A toothed belt runs in a shallow bay on the left of a robot's upper arm. Design the guard that closes the bay.

Datum: the elbow axis on the arm's flat left face, x forward, z up.
- The bay is rounded, with a radius of 43.5 mm about the axis and 38 mm about (-30.5, -111).
- The driven pulley, 33.4 mm across, turns on the datum axis and rises 3.8 mm above the face.
- The motor pulley, 30.5 mm across, turns at (-26, -122.5) and rises 3 mm.
- M3 threads, in bosses that stand in the bay, flush with the face: (39, 13), (-33, 25), (21, -55), (-52, -39), (5, -114), (-66, -108).
- The guard may not stand out beyond the shoulder, 26 mm from the face.
- Pulleys reach 5,700 rpm. The guard comes off for belt changes.
- 1,500 a year, indoors.

With pulleys rising less than 4 mm above the face, the guard can be low. Its crown stands 8.5 mm out and its wall is 2 mm, so the inside is 6.5 mm above the face. That leaves about 2.7 mm over the driven pulley.

In outline it is a long rounded shape, 96 mm wide at the elbow and about 206 mm long. It overlaps the bay by about 4.5 mm, which puts the whole wall on the casting. The section is fuller than an ellipse: it stays high out over the pulley rims and drops only near the edge.

Six screws hold it down, each on a 2.2 mm floor in a well with a boss round it, so no head stands proud.

I mould it in PC-ABS. The shape has no undercuts, so a simple two-part tool makes shell, wells and bosses together.

The part in build123d (millimetres):

```python
"""Belt cover, drawn in the upper arm's frame: x forward, y left, z up.

The brief's datum, the elbow axis on the arm's left face, lies here at (0, 67.5, 250).
"""

import math
from collections import namedtuple
from functools import cache
from itertools import pairwise
from build123d import *

UPPER_ARM = 250
FORE, AFT, LEFT, RIGHT, UP, DOWN = (Vector(v) for v in ((1, 0, 0), (-1, 0, 0), (0, 1, 0), (0, -1, 0), (0, 0, 1), (0, 0, -1)))
CLEARANCE = {2: 2.4, 2.5: 2.9, 3: 3.4, 4: 4.5, 5: 5.5, 6: 6.6}
Holes = namedtuple("Holes", "kind d depth way mouths")


def grid(across, along, centre=(0, 0)):
    return [(centre[0] + i * across / 2, centre[1] + j * along / 2) for i, j in ((1, 1), (-1, 1), (-1, -1), (1, -1))]


def oblong(across, along, radius, centre=(0, 0)):
    return [(u, v, radius) for u, v in grid(across, along, centre)]


def holes(kind, d, depth, way, level, spots=((0, 0),)):
    """Holes that start on the face at this level and run along way. Spots are (y, z), (x, z) or (x, y)."""
    axis = [abs(c) for c in way].index(1)
    return Holes(kind, d, depth, way, [Vector(*spot[:axis], level, *spot[axis:]) for spot in spots])


def facing(at, way, x_dir=None):
    return Location(Plane(at, x_dir=x_dir, z_dir=way))


COVER_SEAT = 2.2
ARM_COVER_ROWS = [(-30.5, 139, -7, 42.5, 42.5, 10, 10, 0.62), (-24, 170, -12, 44.5, 44.5, 10, 10, 0.62), (-13, 208, -16, 46, 46, 10, 10, 0.62), (0, UPPER_ARM, -17, 48, 48, 10, 10, 0.62)]
ARM_COVER_SPOTS = [(39, 263), (-33, 275), (21, 195), (-52, 211), (5, 136), (-66, 142)]
ARM_SEAM = 67.5
ROUND = [(1, 0), (1, 0.3314), (0.8657, 0.6314), (0.6314, 0.8657), (0.3314, 1), (0, 1)]
SQUARE = [(1, 0), (1, 0.9), (1, 1), (1, 1), (0.9, 1), (0, 1)]
DRAFT = 1.5


def quarters(row, y):
    """The four curves of a section. Full sections lean in from the parting at y, for draft."""
    x, z, tilt, front, rear, left, right, full_front, full_rear = row
    forward, edges = Vector(math.cos(math.radians(tilt)), 0, math.sin(math.radians(tilt))), []
    for reach, full in ((front, full_front), (-rear, full_rear)):
        poles = [(a + (c - a) * full, b + (d - b) * full) for (a, b), (c, d) in zip(ROUND, SQUARE)]
        lean = math.tan(math.radians(DRAFT)) * full
        for width in (left, -right):
            edges.append(Edge.make_bezier(*[Vector(x, y + v * width, z) + forward * u * (reach - math.copysign(lean * v * width, reach)) for u, v in poles]))
    return edges


def even(rows, count):
    """Rows at even steps, on curves that pass through the given ones and never overshoot them."""
    steps = [math.hypot(math.dist(a[:2], b[:2]), a[3] - b[3], a[4] - b[4], a[5] - b[5]) for a, b in pairwise(rows)]
    rates = [[(v - u) / h for u, v in zip(a, b)] for (a, b), h in zip(pairwise(rows), steps)]
    slopes = [rates[0], *([2 * p * q / (p + q) if p * q > 0 else 0 for p, q in zip(a, b)] for a, b in pairwise(rates)), rates[-1]]
    out = []
    for i in range(count):
        s, k = i * sum(steps) / (count - 1), 0
        while k < len(steps) - 1 and s > steps[k]:
            s, k = s - steps[k], k + 1
        t, h = s / steps[k], steps[k]
        out.append([(1 + 2 * t) * (1 - t) ** 2 * a + t * (1 - t) ** 2 * h * p + t * t * (3 - 2 * t) * b + t * t * (t - 1) * h * q
                    for a, b, p, q in zip(rows[k], rows[k + 1], slopes[k], slopes[k + 1])])
    return out


def body(rows, count, barrels=(), wall=0, y=0):
    """A smooth solid lofted through rows, smaller by wall all round. The ends named in barrels (0, -1) close round about an axis along y through the end row's centre."""
    rows = even([(*r[:3], *(reach - wall for reach in r[3:7]), r[7], r[-1]) for r in rows], count)
    sections = [quarters(row, y) for row in rows]
    wires = [Wire([a, c.reversed(), d, b.reversed()]) for a, b, c, d in sections]
    faces = [face for face in Solid.make_loft(wires).faces() if face.geom_type != GeomType.PLANE]
    for end, inner in ((0, 1), (-1, -2)):
        centre = Vector(rows[end][0], 0, rows[end][1])
        outward = centre - Vector(rows[inner][0], 0, rows[inner][1])
        hub = Axis(centre, LEFT if (sections[end][0].position_at(0) - centre).cross(outward).Y > 0 else RIGHT)
        faces += [Face.revolve(edge, 180, hub) for edge in sections[end][:2]] if end in barrels else [Face(wires[end])]
    return Solid(Shell(faces)).fix()


def rod(d, way, start, end, spot=(0, 0), end_d=None):
    """A cylinder, or a cone to end_d, between two levels along way."""
    mouth = holes("", d, 0, way, start, [spot]).mouths[0]
    plane = Plane(mouth, z_dir=Vector([abs(c) for c in way]) * (end - start))
    return Solid.make_cone(d / 2, end_d / 2, abs(end - start), plane) if end_d else Solid.make_cylinder(d / 2, abs(end - start), plane)


def outline(corners):
    """A flat face through (u, v, radius) corners."""
    face = Face(Wire.make_polygon([corner[:2] for corner in corners]))
    for u, v, *radius in corners:
        if radius and radius[0]:
            face = face.fillet_2d(radius[0], [face.vertices().sort_by_distance((u, v, 0))[0]])
    return face if face.normal_at().Z > 0 else -face


def chamfered(section):
    """The corners of a turned section; a third number breaks that corner by so much."""
    points = []
    for before, (r, z, *size), after in zip([section[-1], *section], section, [*section[1:], section[0]]):
        for other in (before, after) if size else (None,):
            step = size[0] / math.dist((r, z), other[:2]) if size else 0
            points.append((r + (other[0] - r) * step, z + (other[1] - z) * step) if size else (r, z))
    return points


def turned(section):
    """A solid of revolution about z through (radius, z) corners."""
    with BuildPart() as part:
        with BuildSketch(Plane.XZ):
            Polygon(*chamfered(section), align=None)
        revolve(axis=Axis.Z)
    return part.part


Moulding = namedtuple("Moulding", "outside inside seam")


def moulding(outer, inner, seam, screws, notched=()):
    """Gives a shell its screw wells, and a boss round each. A notched well is open to the nearest edge."""
    wells, bosses, height = [], [], 30
    for k, spot in enumerate(screws):
        at = facing(spot, seam.z_dir) * Rot(0, 0, 20)
        wells.append(at * turned([(0, -1), (CLEARANCE[3] / 2, -1), (CLEARANCE[3] / 2, COVER_SEAT), (3.2, COVER_SEAT), (3.2 + height / 40, height), (0, height)]).solid())
        bosses.append(at * rod(9.4, UP, -3, height, end_d=9.4 + height / 16))
        if notched:
            mouth = Plane(spot + seam.z_dir * COVER_SEAT, x_dir=notched[k], z_dir=seam.z_dir)
            wells.append(Solid.extrude_taper(mouth * outline(oblong(9, 5.6, 0, (5.2, 0))), seam.z_dir * 12, -2))
    with BuildPart() as outside:
        add(outer)
        split(bisect_by=seam)
        add(wells, mode=Mode.SUBTRACT)
    return Moulding(outside.part, inner.cut(*bosses), seam)


def moulded(shape):
    with BuildPart() as cover:
        add(shape.outside)
        add(shape.inside, mode=Mode.SUBTRACT)
    return cover.part


def pillow(rows, seam, way, barrels, wall=0):
    return body(rows, 6, barrels, wall, y=seam - 1.5 * way.Y)


def side_moulding(outer, inner, seam, way, spots, notched=()):
    return moulding(outer, inner, Plane((0, seam, 0), x_dir=FORE, z_dir=way), [Vector(x, seam, z) for x, z in spots], notched)


@cache
def arm_cover_moulding():
    return side_moulding(*(pillow(ARM_COVER_ROWS, ARM_SEAM, LEFT, (0, -1), wall) for wall in (0, 2)), ARM_SEAM, LEFT, ARM_COVER_SPOTS)


@cache
def make_belt_cover():
    return moulded(arm_cover_moulding())


result = make_belt_cover()
```
